- Turns the shaft of an arm joint on a small crawler, at half the speed of the motor's pinion.
- Pinion: 19 teeth, module 0.8, 20°, hardened, 6 mm wide; its axis is 22.8 mm from the shaft's.
- Shaft: 11.96 mm, steel; it may be machined to suit.
- Datum: the arm plate's inner face, z = 0. The pinion's teeth stand from z = 1 to 7. A fixed bracket begins at z = 7.5, but leaves a radius of 10.5 mm round the shaft free up to z = 14.3.
- The arm's cover leaves a radius of 16.5 mm.
- Torque 4 N m for long, 8 N m at the peak, both ways; 15 rpm over 240°.
- Dry, dusty air. Four a year.

Half speed from 19 teeth asks for 38, and at module 0.8 their tips reach 16 mm, 0.5 mm inside the cover. At 8 N m the teeth carry 8 / 0.0152 = 526 N. Over a 6 mm face that is about 290 MPa at the root, so I use 42CrMo4 and harden the teeth after hobbing.

The torque must reach the shaft without slip in either direction. A hub 20 mm across and 7 mm long stands beside the teeth, inside the free radius, with a 3 mm cross hole for a spring pin. The pin sees 8 / 0.012 = 670 N at each side of the shaft; a heavy-duty one bears over 3 kN there. The hole sits midway along the hub, 2 mm clear of the teeth. The hub ends at z = 14, just short of the bracket. Blank and 12 mm bore are turned and reamed first, so that the teeth run true to the shaft.

CAD program (CadQuery, mm):

```python
"""Joint gear. Drawn from its toothed face, which stands 1 mm off the arm plate: z = 0 here is z = 1 in the brief."""

import math
import cadquery as cq

EDGE = 0.3  # lead-in on turned edges
GEAR_W, BACKLASH = 6, 0.06
JOINT_MODULE = 0.8
JOINT_TEETH = 38
SHAFT_D = 12
JOINT_HUB_D, JOINT_HUB_L, JOINT_PIN_D = 20, 7, 3


def polar(radius, angle):
    return radius * math.cos(math.radians(angle)), radius * math.sin(math.radians(angle))


def gear_gaps(module, teeth, width):
    """Involute teeth of 20 degrees, one of them on +x."""
    pitch = module * teeth / 2
    base, root, tip = pitch * math.cos(math.radians(20)), pitch - 1.25 * module, pitch + module
    middle = pitch - module / 4

    def half_angle(radius):
        roll = math.acos(min(base / radius, 1))
        return math.degrees((math.pi * module / 2 - BACKLASH) / (2 * pitch) + math.tan(math.radians(20)) - math.radians(20) - math.tan(roll) + roll)

    step = 360 / teeth
    gaps = cq.Workplane("XY").circle(module * (teeth / 2 + 2)).moveTo(*polar(root, -half_angle(root)))
    for k in range(teeth):
        a = k * step
        gaps = (
            gaps.threePointArc(polar(middle, a - half_angle(middle)), polar(tip, a - half_angle(tip)))
            .threePointArc(polar(tip, a), polar(tip, a + half_angle(tip)))
            .threePointArc(polar(middle, a + half_angle(middle)), polar(root, a + half_angle(root)))
            .threePointArc(polar(root, a + step / 2), polar(root, a + step - half_angle(root)))
        )
    return gaps.close().extrude(width)


def gear_tip(module, teeth):
    return module * (teeth + 2)


JOINT_PIN_Z = GEAR_W + JOINT_HUB_L / 2


def make_joint_gear():
    tip_r, hub_r, bore_r = gear_tip(JOINT_MODULE, JOINT_TEETH) / 2, JOINT_HUB_D / 2, SHAFT_D / 2
    top = GEAR_W + JOINT_HUB_L
    blank = (
        cq.Workplane("XZ")
        .polyline([
            (bore_r + EDGE, 0),
            (tip_r - EDGE, 0),
            (tip_r, EDGE),
            (tip_r, GEAR_W - EDGE),
            (tip_r - EDGE, GEAR_W),
            (hub_r, GEAR_W),
            (hub_r, top - EDGE),
            (hub_r - EDGE, top),
            (bore_r + EDGE, top),
            (bore_r, top - EDGE),
            (bore_r, EDGE),
        ])
        .close()
        .revolve(360, (0, 0, 0), (0, 1, 0))
    )
    pin_hole = (
        cq.Workplane("YZ", origin=(0, 0, JOINT_PIN_Z))
        .circle(JOINT_PIN_D / 2)
        .extrude(JOINT_HUB_D / 2, both=True)
    )
    return blank.cut(gear_gaps(JOINT_MODULE, JOINT_TEETH, GEAR_W)).cut(pin_hole)


result = make_joint_gear()
```
